- Job: insulate one end of a motor's stator core from its coils, and keep the wire in place during and after winding.
- Core: 27 teeth from radius 33 to 50, 4.4 wide up to radius 47.7, then widening to tips that stand 2.2 apart, or 4.2 where a sensor goes; magnets turn at radius 50.5.
- Coils: they occupy radius 33.3 to 47.1 and stand up to 5.5 above the core's end.
- Inside: the core's carrier, up to radius 31, with a groove 4.2 wide that reaches in to radius 27.2. The part is located by it.
- Above: a circuit board, 7 from the core's end.
- Sensors 4 wide are lowered between neighbouring teeth at radius 48 to 49.6.
- Heat: 115 °C at the coils, then varnish.
- Quantity: 2,000 a year, two to a motor.

Wire tension and 115 °C call for a stiff, heat-resistant plastic, and 27 repeated features call for a mould: PA6-GF30.

The part is a plate 1.2 thick with one arm on each tooth, as wide as the tooth, so the slots stay open. An inner ring, 1.3 thick at its foot, and an outer head on each arm stand 6.5 high. That is 1 mm over the coils and 0.5 under the board. Both lean by 1° to leave the tool.

The heads are 7 wide. Neighbours are then just over 4 mm apart, which lets a sensor pass between them, and their outer faces at radius 48.3 stay behind the core's edge. The 62.4 bore clears the carrier by at least 0.2 all round. One tab, 4 wide, reaches in to radius 27.5 and fits the groove, so every arm lands on its tooth.

The model, in build123d:

```python
"""Slot insulator. An end plate on z = 0, with guards that keep the coils in; its tab runs in the carrier's groove."""

import math
from build123d import *

TEETH = 27
CORE_BORE = 58
TOOTH_W = 4.4
SLOT_ROOT = 33
TAB_W, TAB_H = 4, 1.5
PLATE_T = 1.2
PLATE_BORE = 62.4
GUARD_R, GUARD_T, GUARD_H, GUARD_DRAFT, HEAD_X, HEAD_T, HEAD_W = 31.6, 1.3, 6.5, 1, 47.2, 1.1, 7

lean = (GUARD_H - PLATE_T) * math.tan(math.radians(GUARD_DRAFT))
with BuildPart() as insulator:
    with BuildSketch():
        RegularPolygon(SLOT_ROOT, TEETH, major_radius=False)
        with PolarLocations(GUARD_R, TEETH):
            Rectangle(HEAD_X - GUARD_R, TOOTH_W, align=(Align.MIN, Align.CENTER))
        with PolarLocations(HEAD_X + HEAD_T / 2, TEETH):
            Rectangle(HEAD_T, HEAD_W)
        Circle(PLATE_BORE / 2, mode=Mode.SUBTRACT)
        with Locations((CORE_BORE / 2 - TAB_H, 0)):
            Rectangle(GUARD_R - CORE_BORE / 2 + TAB_H, TAB_W, align=(Align.MIN, Align.CENTER))
    extrude(amount=PLATE_T)
    with BuildSketch(Plane.XY.offset(PLATE_T)):
        with PolarLocations(HEAD_X + HEAD_T / 2, TEETH):
            Rectangle(HEAD_T, HEAD_W)
    extrude(amount=GUARD_H - PLATE_T, taper=GUARD_DRAFT)
    with BuildSketch(Plane.XZ):
        Polygon((GUARD_R, PLATE_T), (GUARD_R + GUARD_T, PLATE_T), (GUARD_R + GUARD_T - lean, GUARD_H), (GUARD_R + lean, GUARD_H), align=None)
    revolve(axis=Axis.Z)

result = insulator.part
```
